Each end of our sheet metal shear stands on a pair of splayed legs, and we need the brace that ties a pair together. Until the machine is bolted down, its weight tries to spread them.

The legs are steel tubes with 2 mm walls. Their inner faces are 40 mm wide, with corners rounded to 4 mm, and lean 11° toward each other going up. The brace's axis lies level, 145 mm above the floor, where those faces are 485.6 mm apart. It joins them on their centre lines.

Take 860 N on each leg. The foot stands 103 mm further out than the leg's top, and the brace sits 393 mm below that top, so the pull is 860 x 103 / 393 = 225 N. The machine works in dusty, unheated shops. Quantity: 600 a year.

A pull of 225 N needs hardly any steel, so welding decides the section. I chose 20 x 20 x 2 mm square tube in S235. On a 40 mm leg face it leaves 10 mm each side, enough for a fillet weld on the flat before the leg's rounded corner begins. Its wall equals the legs' wall, so both sides of the joint heat alike. The stress is under 2 N/mm².

The tube is sawn to 485.6 mm on its axis. Both ends are mitred 11° in opposite directions, which makes the top shorter than the underside and lets each end lie flat on its leaning leg.

Welding closes both ends, so the hot air inside needs a way out. One 3 mm hole at mid length provides it. It is in the lower wall only, where dust can't settle into it. The rung is painted with the leg frame.

CAD program (CadQuery, mm):

```python
"""Rung."""

from math import cos, radians, tan
import cadquery as cq

RUNG_VENT_D = 3
LEG_D = 20
LEG_WALL = 2
LEG_SPLAY = 11
LEG_Y = 280
RUNG, RUNG_Z = 20, 145
FOOT_T = 6


def box_tube(w, h, wall, length):
    bore = (
        cq.Workplane("XY")
        .box(w - 2 * wall, length, h - 2 * wall)
        .edges("|Y")
        .fillet(wall)
    )
    return cq.Workplane("XY").box(w, length, h).edges("|Y").fillet(2 * wall).cut(bore)


RUNG_Y = LEG_Y - (RUNG_Z - FOOT_T) * tan(radians(LEG_SPLAY)) - LEG_D / 2 / cos(radians(LEG_SPLAY))

# side profile between the two mitres, taller than the tube
mitre = RUNG * tan(radians(LEG_SPLAY))
between_legs = (
    cq.Workplane("YZ")
    .polyline([
        (-RUNG_Y - mitre, -RUNG),
        (RUNG_Y + mitre, -RUNG),
        (RUNG_Y - mitre, RUNG),
        (-RUNG_Y + mitre, RUNG),
    ])
    .close()
    .extrude(RUNG, both=True)
)

# the vent goes through the lower wall only
vent = cq.Workplane("XY").circle(RUNG_VENT_D / 2).extrude(-RUNG)

rung = box_tube(RUNG, RUNG, LEG_WALL, 2 * RUNG_Y + RUNG).intersect(between_legs).cut(vent)

result = rung
```
